This part surrounds the propeller of a pool cleaner: it lets the water in, guides it past the blades and sends it straight out at the tail. All lengths run along the pump's axis from the motor housing's face.

- Propeller: 65 mm across, three blades centred at 40 mm, hub from 20 to 50 mm.
- A suction bowl surrounds the inlet. Its 2.2 mm front wall lies on the housing and must be held there; its rear wall, at 36 to 38.5 mm, has a 73.5 mm hole.
- The outlet grille has a socket of 72.6 mm bore with its shoulder at 112 mm, and a key 5.4 mm wide and 3.5 mm long. One screw holds the grille.
- It goes in from the tail through a 78 mm hole.
- Flow 16 m³/h; the swirl turns it with up to 0.33 N m.
- No 12 mm test finger may reach the blades from the bowl.
- Sand and hair pass through. 60,000 a year.

Cage, duct and vanes share one axis and one way in, so they form a single ABS moulding, 110 mm long.

At the inlet, 16 slots are 8.4 mm wide at most, which stops the finger. Together they open about 3,900 mm², more than the 3,460 mm² or so round the propeller's hub, so the cage isn't the bottleneck. The bars end as feet that press the bowl's wall on to the housing.

The bore is about 67.6 mm at the blades and leaves 1.3 mm round their tips for sand. It is narrowest at 58 mm, where the mould parts, and opens both ways.

Behind the propeller, five vanes 34 mm long take out the swirl. Five against three blades means that no two blades pass a vane together. They meet on a hollow cone, which closes the wake of the hub. A 6 mm keyway at the end takes the grille's key and with it the 0.33 N m.

CAD program (CadQuery, mm):

```python
"""Flow guide. Slotted cage, propeller duct and straightening vanes."""

import math
import cadquery as cq

DRAFT = 1
DUCT_R = 34.2
CAGE_L = 34
VANES_AT = 58
GUIDE_L = 112
THIN = 2.2


def tan(degrees):
    return math.tan(math.radians(degrees))


r, lean = DUCT_R, VANES_AT * tan(0.55)

guide = (
    cq.Workplane("XZ")
    .polyline([(r + 0.4, THIN), (r + 2, THIN), (r + 2 + lean, VANES_AT), (r + 1.95, GUIDE_L - 0.5), (r + 1.5, GUIDE_L), (r + 0.1, GUIDE_L), (r - lean, VANES_AT), (r, THIN + 0.5)])
    .close()
    .revolve(360, (0, 0, 0), (0, 1, 0))
)

slots = (
    cq.Workplane("XY", origin=(0, 0, -1))
    .polarArray(r + 1, 0, 360, 16)
    .rect(8, 8.6)
    .extrude(CAGE_L + 1, taper=1.5)
)
guide = guide.cut(slots)

hub_profile = (
    cq.Sketch()
    .polygon([(0, VANES_AT + 38), (4, VANES_AT + 38), (9, VANES_AT), (6.8, VANES_AT), (2.2, VANES_AT + 35.5), (0, VANES_AT + 35.5), (0, VANES_AT + 38)])
    .vertices(cq.selectors.NearestToPointSelector((4, VANES_AT + 38, 0)))
    .fillet(2.5)
)
hub = cq.Workplane("XZ").placeSketch(hub_profile).revolve(360, (0, 0, 0), (0, 1, 0))
guide = guide.union(hub)

vane = (
    cq.Workplane("XZ")
    .polyline([(7.6, VANES_AT), (r + 1, VANES_AT), (r + 1, VANES_AT + 34), (3.4, VANES_AT + 34)])
    .close()
    .extrude(2, both=True)
    .intersect(cq.Workplane("XY", origin=(20, 0, VANES_AT)).rect(40, 2.2).extrude(34, taper=0.6))
)
for k in range(5):
    guide = guide.union(vane.rotate((0, 0, 0), (0, 0, 1), 90 + 72 * k))

# keyway for the grille
keyway = cq.Workplane("YX", origin=(0, r + 1, GUIDE_L + 1)).rect(6, 6).extrude(5, taper=DRAFT)
guide = guide.cut(keyway)

result = guide
```
